When a pool robot is lifted out, the water in it should run out by itself; when it works, the same openings must stay shut so that the pump draws only through the filter. Each drain is a row of eight slots in a plastic floor, four on either side of a plain middle. Measured from the row's centre, the slots are centred at 15, 28, 41 and 54 mm, each 11 mm long and either 9 or 12 mm wide. The middle has two 4 mm holes at ±4.5 mm. The floor is 2.8 mm thick at one drain and 3.0 at the other two. Under these two an 8 mm steering axle can swing across, its top 9 mm below the floor's underside. Design the closure that goes underneath and serves all three. Running, it is held up by suction; out of the water, as little as 10 mm of water above should open it. It is fitted by hand, without tools, in chlorinated water. A year's build takes 60,000.

With so little water to open it, I avoid a hinge and let the part itself bend. It is a strip of thermoplastic elastomer, 126 by 18 mm and 1.2 thick, held only in the middle so that both ends are free wings. It overlaps the widest slots by 3 mm along the sides and the last one by 3.5 mm at the end.

On one wing's four slots, 10 mm of water presses with about 0.05 N. With a modulus of 20 MPa the wing's tip then drops by roughly 20 mm where nothing is in its way. Where the axle stands under it, the wing comes to rest after 9 - 1.2 = 7.8 mm, which still leaves the slots open. Suction pushes the other way and lays the strip flat against the floor.

Two studs moulded on the strip button into the 4 mm holes. Their heads are 5.2 mm wide with a long taper to push through, and the necks, 2.8 mm long, stretch slightly in the thicker floor. Two studs also keep the strip from turning off its slots. The material is soft enough for the heads to be stripped from the mould.

CAD program (build123d, mm):

```python
"""Drain flap. Buttoned under its slots. The pump's suction holds both wings shut; out of the pool the water inside bends them open."""

from math import radians, tan
from build123d import *

WALL = 2.8  # the thinner floor
DRAFT = 1
DRAIN_L = 126
DRAIN_W = 18
DRAIN_T = 1.2
DRAIN_STUD = 4
DRAIN_STUDS = (-4.5, 4.5)


def prism(face, z0, z1, draft=DRAFT):
    """A face drawn from z0 to z1, narrowing by the draft as it goes."""
    face = face if face.normal_at().Z > 0 else -face
    way = (0, 0, abs(z1 - z0))
    solid = Solid.extrude_taper(face, way, draft) if draft else Solid.extrude(face, way)
    return Pos(0, 0, z0) * (solid if z1 > z0 else solid.mirror(Plane.XY))


def block(x0, x1, y0, y1, z0, z1, r=0, draft=DRAFT):
    """A rounded box with these sizes at z0, narrowing toward z1; a negative draft widens it."""
    if draft < 0:
        g = abs(z1 - z0) * tan(radians(-draft))
        return block(x0 - g, x1 + g, y0 - g, y1 + g, z1, z0, r and r + g, -draft)
    face = Face.make_rect(x1 - x0, y1 - y0)
    return Pos((x0 + x1) / 2, (y0 + y1) / 2) * prism(face.fillet_2d(r, face.vertices()) if r else face, z0, z1, draft)


def polygon(*points):
    return Face(Wire.make_polygon(points))


def turned(*points):
    """A solid of revolution about z through (radius, z) points."""
    return Solid.revolve(polygon(*[(r, 0, z) for r, z in points]), 360, Axis.Z)


r = DRAIN_STUD / 2
with BuildPart() as part:
    add(block(-DRAIN_L / 2, DRAIN_L / 2, -DRAIN_W / 2, DRAIN_W / 2, 0, -DRAIN_T, 4))
    with Locations([(x, 0) for x in DRAIN_STUDS]):
        add(turned((0, 0), (r, 0), (r, WALL), (r + 0.6, WALL + 0.2), (r + 0.6, WALL + 0.7), (r - 0.8, WALL + 3.5), (0, WALL + 3.5)))

result = part.part
```
